Job: close the hand port of a water turbine's spiral case. An attendant without special tools takes the cover off to remove leaves, and puts it back.

Interfaces, from the port's centre:
- flange 196 mm across with a 127 mm bore and six M10 threads on a 174 mm circle;
- rubber gasket between, 3 mm thick, 192 mm outside, 127 mm inside, holed for the bolts;
- M10 bolts with 20 mm washers.

Loads: 1.5 bar at proof test, which is 1.9 kN over the bore. The gasket must be pressed evenly between the bolts too.

Conditions: water behind it, a dripping roof above, and bare wet hands on its edge. It should be light enough to hold in one hand while the first bolt is started.

Yearly need: 100.

A flat disc is enough here, as the gasket does the sealing and the bolts do the centring. I make it 196 mm across to match the flange. The washers then sit fully on it, with 1 mm to spare at the rim.

The thickness is 12.7 mm. Even if water pressed on everything inside the bolt circle, the stress would be about 1.24 × 0.15 × 87² / 12.7² = 9 MPa, so strength would allow less. Stiffness decides: the bolts are 87 mm apart, and a plate half as thick would bow eight times as much between them and ease its grip on the rubber. At 3 kg it can still be held in one hand.

S235 plate is laser cut to the disc. The six 11 mm holes are drilled in the same jig as the flange, so any of the six positions fits. Tumbling then takes the sharp edge off for wet hands, and paint keeps off rust.

CAD program (OpenSCAD, mm):

```openscad
// Port cover.

$fn = 96;

PLATE_13 = 12.7;
PORT_D = 196;
PORT_CIRCLE = 174;
PORT_BOLTS = 6;
PORT_START = 45;
CLEAR_10 = 11;
eps = 0.01;

// Places evenly round the cover's axis.
module circle_of(count, d, start = 0) {
    for (k = [0 : count - 1])
        rotate([0, 0, start + 360 / count * k])
            translate([d / 2, 0, 0])
                children();
}

module port_holes() {
    circle_of(PORT_BOLTS, PORT_CIRCLE, PORT_START)
        children();
}

module through(d, depth) {
    translate([0, 0, -eps])
        cylinder(d = d, h = depth + 2 * eps);
}

difference() {
    cylinder(d = PORT_D, h = PLATE_13, $fn = 256);
    port_holes()
        through(CLEAR_10, PLATE_13);
}
```
